- Job: sits between the crossbeam's guide rail and the wall of the tube that holds one end of it.
- At the other end, 406 mm away, a guide block holds the rail's near face 6 mm off its tube. This end must match, so that the rail lies parallel to the beam's tubes.
- Datum: midway between the rail's two M4 screws, which are 40 mm apart along the rail and pass through this part into the tube's wall.
- The rail is 24 mm wide and ends 25 mm outward of the datum.
- A moving carriage's block comes within 29.9 mm of the datum on the inward side.
- The screws clamp it. The beam accelerates at 10 m/s² with about 1.3 kg of rail, carriage and tool on it.
- Air up to 50 °C. One a year.

Only the thickness matters here, and not very much: an error of 0.1 mm would turn the rail by 0.1 in 406, about 0.25 mm per metre. A filament printer holds that on a flat part, so a milled aluminium strip would gain little. I use ABS for the warm air.

The piece is 48 × 26 × 6 mm with 3 mm corners. It backs the rail over its full 24 mm width and nearly to its end. On the inward side it stops 24 mm from the datum, so the carriage's block stays 5.9 mm away.

The two holes are 4.5 mm, because the tube's threads place the rail and the spacer should not.

It is printed flat and solid. The thickness is then a whole number of layers, and there is no hollow core to give way under the two screws as the plastic warms.

CAD program (FreeCAD, mm):

```python
"""Rail spacer. Holds the crossbeam's rail as far off the tube at this end as the guide block holds it off the tube at the other."""

import FreeCAD as App
import Part
from FreeCAD import Vector

M4_CLEAR = 4.5
RAIL_H = 8
RAIL_PITCH = 40
BLOCK_H = 14
RAIL_STAND_OFF = BLOCK_H - RAIL_H
SPACER_L, SPACER_H, SPACER_R = 48, 26, 3

spacer = Part.makeBox(SPACER_L, SPACER_H, RAIL_STAND_OFF, Vector(-SPACER_L / 2, -SPACER_H / 2, 0))
corners = [e for e in spacer.Edges if e.BoundBox.ZLength > RAIL_STAND_OFF / 2]
spacer = spacer.makeFillet(SPACER_R, corners)

for x in (-RAIL_PITCH / 2, RAIL_PITCH / 2):
    spacer = spacer.cut(Part.makeCylinder(M4_CLEAR / 2, RAIL_STAND_OFF + 2, Vector(x, 0, -1)))

result = spacer
Part.show(result)
```
